- Sets the preload of two tapered roller bearings, back to back, on a balancing machine's spindle. It lies between the lower bearing's inner ring and a shoulder of the spindle.
- Datum: the inner ring's end face, 64 across; rollers and cage begin outside it.
- Spindle: seat 55.01; shoulder 59.5 across, nominally 10 from the datum. Between them runs an undercut, 3 wide and 54.4 across; the radius of 1 in its corner at the shoulder reaches 56.4 across.
- A lock nut M50 x 1.5, tightened to 150 N·m, clamps the stack.
- Wanted preload: 1 to 2 kN. That needs the length within 0.003 of what each spindle unit requires.
- The unit can be put together with a trial ring and its end play measured.
- It turns with the spindle in grease.
- 60 a year.

No fixed length can give this preload, because the lengths of housing, spindle and bearings scatter by more than 0.003. So the ring is ground for its own unit. A trial ring of 10.2 leaves some end play; the final ring is 10.2 less that play and a further 0.010. The nut then only clamps, and its torque doesn't set the preload.

I turn it from C45 tube and grind both faces parallel. The nut presses with about 150 / (0.2 x 0.05) = 15 kN. The shoulder touches the ring over 255 mm², so the pressure is 59 MPa, which C45 bears without hardening.

The bore of 55.1 slides over the seat. Chamfers of 0.8 open it to 56.7 at the faces and so clear the shoulder's corner; a sharp edge would ride on the radius and falsify the length. The outside, 63, stays within the inner ring's face and away from the cage.

CAD program (CadQuery, mm):

```python
"""Setting ring."""

import cadquery as cq

LOWER_BEARING = (55, 90)
SETTING_D, SETTING_H, SETTING_EDGE, RING_PLAY = 63, 10, 0.8, 0.1  # the chamfers clear the undercut's corner

ring = (
    cq.Workplane("XY")
    .circle(SETTING_D / 2)
    .circle((LOWER_BEARING[0] + RING_PLAY) / 2)
    .extrude(SETTING_H)
    .edges("%CIRCLE")
    .edges(cq.selectors.RadiusNthSelector(0))
    .chamfer(SETTING_EDGE)
)

result = ring
```
